Where a pool cleaner knocks against steps and edges, its two upper tube sockets need a soft bumper around them.
- Sockets: 41 mm outside diameter, 50 mm between centres, parallel.
- Heights from the sockets' mouths: each has a bead of 42.6 mm diameter up to 4.4 mm. A web 2.5 mm thick joins the sockets from 8.9 mm up. A float housing begins at 31.2 mm.
- The bumper goes on over the mouths, before the tubes are fitted, and must then stay put without turning or sliding off.
- It should stand out at least 18 mm beyond the sockets in the plane of both, and 8 mm to either side.
- Light knocks from a cleaner of 1.7 kg, repeated all season; no marks on a vinyl liner.
- Chlorinated water and sun. 30,000 a year.

A soft TPE moulding can serve as bumper and as its own fastening. Its floor, 3.4 mm thick, has two holes of 40.1 mm. They stretch 6% to pass the 42.6 mm beads, then close on the 41 mm sockets with 2% of stretch left. The beads keep the collar from slipping off, and two sockets in one piece keep it from turning.

Above the floor, one wide pocket clears both sockets and the web between them, so only the floor stays stretched. During fitting the pocket's wall has to give a little too: it is 41.3 mm wide at the floor and 41.8 mm at its open end, 0.8 to 1.3 mm less than the beads that pass through it.

Three oval fins at 10 mm pitch do the cushioning, since they fold more easily than a solid block. They measure 133 x 62 mm, which is 21 mm beyond the sockets in their plane and 10.5 mm to the sides. The fins are about 5.3 mm thick at the root and thin toward a rounded edge, so two mould jaws draw straight off them. At 26 mm high, the collar fills the space between beads and housing.

CAD program (build123d, mm):

```python
"""Collar. A soft bumper: a sleeve round the two upper tube sockets, with three oval fins.
Z = 0 is the floor's lower face, 4.5 mm above the sockets' mouths; +Z points to the float housing."""

import functools
from build123d import *

TUBE_V = 25
SOCKET_R = 20.5
CORE_DRAFT = 0.6
COLLAR_FINS, COLLAR_FIN_T, COLLAR_PITCH, COLLAR_V, COLLAR_X, COLLAR_WALL = 3, 6.5, 10, 66.5, 31, 3.4
COLLAR_ROOT_V, COLLAR_ROOT_X = 52, 27
COLLAR_STRETCH = 0.45
COLLAR_H = (COLLAR_FINS - 1) * COLLAR_PITCH + COLLAR_FIN_T
ON_END = (Align.CENTER, Align.CENTER, Align.MIN)


def stadium(radius, u0, u1, draft=0):
    """A prism round both sockets."""
    with BuildPart() as prism:
        with BuildSketch(Plane.XY.offset(u0)):
            SlotCenterToCenter(2 * TUBE_V, 2 * radius, rotation=90)
        extrude(amount=u1 - u0, taper=draft)
    return prism.part


@functools.cache
def collar_room():
    with BuildPart() as room:
        add(stadium(SOCKET_R + 0.4, COLLAR_H, COLLAR_WALL, CORE_DRAFT))
        with Locations((0, TUBE_V), (0, -TUBE_V)):
            Cylinder(SOCKET_R - COLLAR_STRETCH, COLLAR_WALL, align=ON_END)
    return room.part


@functools.cache
def collar_outside():
    half = COLLAR_FIN_T / 2
    with BuildPart() as fin:
        with BuildSketch(Plane.YZ) as section:
            Polygon((0, -half), (COLLAR_V, 0.7 - half), (COLLAR_V, half - 0.7), (0, half), align=None)
            fillet(section.vertices().group_by(Axis.X)[-1], half - 0.8)
        revolve(axis=Axis.Z)
        scale(by=(COLLAR_X / COLLAR_V, 1, 1))
    with BuildPart() as collar:
        add(stadium(SOCKET_R + COLLAR_WALL, 1, COLLAR_H - 1))
        with Locations((0, TUBE_V), (0, -TUBE_V)):  # these rings lie behind the sockets' beads
            Cylinder(SOCKET_R + 2, half, align=ON_END)
        with BuildSketch(Plane.XY.offset(half)):
            Ellipse(COLLAR_ROOT_X, COLLAR_ROOT_V)
        extrude(amount=COLLAR_H - COLLAR_FIN_T)
        with Locations([(0, 0, half + k * COLLAR_PITCH) for k in range(COLLAR_FINS)]):
            add(fin.part)
    return collar.part


with BuildPart() as collar:
    add(collar_outside())
    add(collar_room(), mode=Mode.SUBTRACT)

result = collar.part
```
